On a helicopter's mast, a roller freewheel sits between the main gear and the shaft. This hub joins the gear to the freewheel's outer shell. Datum: the mast's axis and the hub's foot, z up.

- Freewheel: 22 mm outside, 26 mm long, from z 0 to 26. In light alloy its maker wants a bore about 0.03 mm under size, and an outside diameter of at least 1.6 times the bore.
- Gear: acetal, web 3 mm thick with its underside at z 18.5. It has a 36.04 mm bore and six 3.2 mm holes on a 43 mm circle.
- For service the hub leaves sideways through a slot. Up to z 12 that slot is only 40 mm wide; above, there is ample room.

Peak torque is 12.5 N m at 1,900 rpm. The gear must run true to the freewheel. Annual quantity: 1,500.

Two round surfaces that must run true to each other make this a turned part. The gear's seat and the freewheel's bore are cut in one chucking, in 6061.

The bore is 21.97 mm and 26 mm long, as the freewheel asks. The body is 36 mm outside, 1.64 times the bore, so the 7 mm wall keeps its grip on the shell. The same 36 mm locates the gear with 0.04 mm of play, and it passes the 40 mm slot.

The flange is 50 mm across and 5 mm thick, from z 13.5 to 18.5, so it stays above the narrow part of the slot. Six M3 threads go right through it. On the 43 mm circle they stand 2 mm clear of the body and keep 2 mm of metal to the rim. At peak torque each screw's share is 12.5 / 0.0215 / 6 = 97 N. Friction alone, at 0.2, would need a lasting 485 N from each screw, or 31 MPa under its 5.5 mm head, and acetal creeps away from that. The screws then bear on the holes of the web with 97 / (3 x 3) = 11 MPa, far below the 60 MPa or so at which acetal yields.

The model, in FreeCAD:

```python
"""Gear hub."""

import math
import FreeCAD as App
import Part
from FreeCAD import Vector

LEAD = 0.3  # chamfer of turned edges and of seats


def polar(radius, degrees):
    return radius * math.cos(math.radians(degrees)), radius * math.sin(math.radians(degrees))


def turn(outline):
    """Revolves a turned piece about z."""
    points = [Vector(d / 2, 0, z) for d, z in outline]
    half = Part.Face(Part.makePolygon(points + points[:1]))
    return half.revolve(Vector(0, 0, 0), Vector(0, 0, 1), 360)


PRESS = 0.01
FREEWHEEL_D, FREEWHEEL_L = 22, 26  # HFL1626, with a needle bearing at each end: 20.5 N m against a peak of 12.5
FREEWHEEL_BORE = FREEWHEEL_D - 3 * PRESS  # R6 in a hub whose bore is 0.6 of its outside, as the freewheel's maker asks for light alloy
GEAR_HUB_D = 36
GEAR_FLANGE_D = 50
GEAR_SEAT = 18.5
GEAR_FLANGE_L = 5
GEAR_SCREW_D = 3
GEAR_SCREWS = [polar(21.5, 30 + 60 * k) for k in range(6)]
# (diameter, z) corners, up the outside and down the bore
GEAR_HUB = [
    (GEAR_HUB_D - 2 * LEAD, 0),
    (GEAR_HUB_D, LEAD),
    (GEAR_HUB_D, GEAR_SEAT - GEAR_FLANGE_L),
    (GEAR_FLANGE_D - 2 * LEAD, GEAR_SEAT - GEAR_FLANGE_L),
    (GEAR_FLANGE_D, GEAR_SEAT - GEAR_FLANGE_L + LEAD),
    (GEAR_FLANGE_D, GEAR_SEAT - LEAD),
    (GEAR_FLANGE_D - 2 * LEAD, GEAR_SEAT),
    (GEAR_HUB_D, GEAR_SEAT),
    (GEAR_HUB_D, FREEWHEEL_L - LEAD),
    (GEAR_HUB_D - 2 * LEAD, FREEWHEEL_L),
    (FREEWHEEL_BORE + 2 * LEAD, FREEWHEEL_L),
    (FREEWHEEL_BORE, FREEWHEEL_L - LEAD),
    (FREEWHEEL_BORE, LEAD),
    (FREEWHEEL_BORE + 2 * LEAD, 0),
]
GEAR_HUB_HOLES = [
    Part.makeCylinder(GEAR_SCREW_D / 2, GEAR_FLANGE_L, Vector(x, y, GEAR_SEAT), Vector(0, 0, -1))
    for x, y in GEAR_SCREWS
]

result = turn(GEAR_HUB).cut(GEAR_HUB_HOLES)
Part.show(result)
```
